Design the stub axle that takes a crawler's motor torque, up to 6 N m, and passes it to a gear train and a small wheel. Along its axis, from the robot's centre plane, it meets: a bought mitre gear with an 8 mm D bore, from 15.2 to 25.5 mm, whose teeth carry their load at 16.4, on a mean radius of 12.9 mm; a 12 mm bearing, 26.5 to 31.5; a spur gear with a 12 mm bore and a 4 mm key, up to 40.5; a 15 mm bearing, 41.5 to 48.5; and a 15 mm double-lip seal, 49.3 to 56.3, which is pushed on from the wheel's end. The wheel has a 12 mm hexagon socket ending at 64 and a 2 mm web, and is held by an M6 x 20 screw with a 1.6 mm washer. Bumps load it with 150 N at 59.5. Outside the seal there is gritty sewage. 400 are needed a year.

The seal's track runs in sewage, so I choose cold-drawn 316, turned, with the seats ground. It isn't hardened. The low speed would allow that in clean water, but here grit gets under the outer lip and scores a soft track until it leaks. So before the axle is made, hard chrome must be added on its 15 mm length, 0.05 mm thick when ground to size.

Diameters step up from the inner end: 8, 12, then an 18 mm collar between gear and outer bearing, and 15 for bearing and seal. The weakest place is the 8 mm end beside its flat. On the 7 mm circle left there, 6 N m give 89 MPa of shear. The mitre gear's teeth also push sideways with 6 N m / 12.9 mm = 465 N, 9.1 mm beyond the 12 mm shoulder. That is 4.2 N m of bending, or 126 MPa. Together they make about 200 MPa, and cold-drawn 316 yields only above 300. The bump's 2.2 N m of bending at the 15 mm bearing adds only about 7 MPa there.

The wheel is driven by a milled hexagon, 12 across flats and 6 long. Its corners are turned down to 13.1, and a short cone leads up to 15, so the seal's lips slide on uncut.

The M6 thread begins 8 mm deep. With washer and web, the screw then has 11.6 mm of free length to stretch, and it keeps its preload better than a short one.

CAD program (OpenSCAD, mm):

```openscad
// Middle axle.

$fn = 96;
eps = 0.01;

THREAD = [6, 1, 5];  // diameter, pitch, tap drill
CLEAR = 6.6;
DRILL_POINT = 140;
INNER_BEARING = [12, 21, 5];
AXLE_BEARING = [15, 28, 7];
COLLAR_Y = 40.5;
AXLE_BEARING_Y = 41.5;
COLLAR_D = 18;
AXLE_D = INNER_BEARING[0];
JOURNAL_D = AXLE_BEARING[0];
MID_END_Y = 64;
// the cone behind the hexagon leads the seal's lips on, to DIN 3760
AXLE_HEX = 12;
AXLE_HEX_D = 13.1;
AXLE_HEX_L = 6;
AXLE_CONE_L = 1.7;
WHEEL_SCREW_L = 20;
AXLE_RELIEF = 8;
AXLE_KEY = [4, 8, 2.5, 1.8];  // DIN 6885: width, length, depth in shaft and hub
AXLE_KEY_Y = 36;
MOTOR_Y = 3.5;
MOTOR_SHAFT = 8;
MOTOR_FLAT = 7;
MITRE_BACK = 22;
MITRE_FRONT = 11.7;
HUB_WEB = 2;
WHEEL_WASHER = [6.4, 18, 1.6];

AXLE_SCREW_IN = WHEEL_SCREW_L - WHEEL_WASHER[2] - HUB_WEB;

end = MID_END_Y;
neck = end - AXLE_HEX_L;
back = MOTOR_Y + MITRE_BACK;

function drill_tip(d) = d / 2 / tan(DRILL_POINT / 2);

// A hole's shape, with its mouth at z = 0, from the mouth down
module cutter(corners) {
    rotate_extrude()
        polygon(concat([[0, eps], [corners[0][0], eps]], corners));
}

module tapped(thread, engaged) {
    r = thread[0] / 2;
    core = thread[2];
    // Depth of the thread and of the drilled hole for a screw that enters so far
    depth = round(10 * (engaged + 1.5 * thread[1] + 0.1)) / 10;
    hole = round(10 * (depth + 1.5 * thread[1] + 0.1)) / 10;
    cutter([
        [r, 0], [r, -depth],
        [core / 2, -depth], [core / 2, -hole],
        [0, -hole - drill_tip(core)]
    ]);
}

module relief(d, depth, lead) {
    cutter([
        [d / 2 + lead, 0], [d / 2, -lead],
        [d / 2, -depth], [0, -depth - drill_tip(d)]
    ]);
}

// The middle axle reaches in to its mitre gear.
module axle_profile() {
    r = AXLE_D / 2;
    journal = JOURNAL_D / 2;
    mitre = MOTOR_SHAFT / 2 - 0.01;
    start = MOTOR_Y + MITRE_FRONT + 0.3;
    polygon([
        [0, start],
        [mitre - 0.5, start], [mitre, start + 0.5],
        [mitre, back],
        [r - 0.4, back], [r, back + 0.4],
        [r, COLLAR_Y],
        [COLLAR_D / 2, COLLAR_Y], [COLLAR_D / 2, AXLE_BEARING_Y],
        [journal, AXLE_BEARING_Y], [journal, neck - AXLE_CONE_L],
        [AXLE_HEX_D / 2, neck],
        [AXLE_HEX_D / 2, end - 0.5], [AXLE_HEX_D / 2 - 0.5, end],
        [0, end]
    ]);
}

module hexagon(flats) {
    circle(r = flats / 2 / cos(30), $fn = 6);
}

module key_outline(key) {
    hull()
        for (side = [-1, 1])
            translate([0, side * (key[1] - key[0]) / 2])
                circle(d = key[0]);
}

difference() {
    rotate_extrude()
        axle_profile();

    // hexagon for the wheel
    translate([0, 0, neck])
        linear_extrude(AXLE_HEX_L + eps)
            difference() {
                circle(r = AXLE_D);
                hexagon(AXLE_HEX);
            }

    // a shaft's keyway or flat faces +x
    translate([AXLE_D / 2 - AXLE_KEY[2], 0, AXLE_KEY_Y])
        rotate([90, 0, 90])
            linear_extrude(AXLE_D / 2 + AXLE_KEY[2])
                key_outline(AXLE_KEY);

    // wheel screw
    translate([0, 0, end]) {
        tapped(THREAD, AXLE_SCREW_IN);
        relief(CLEAR, AXLE_RELIEF, 0.2);
    }

    // flat for the mitre gear
    translate([MOTOR_FLAT - MOTOR_SHAFT / 2, -5, back - 20])
        cube([5, 10, 20]);
}
```
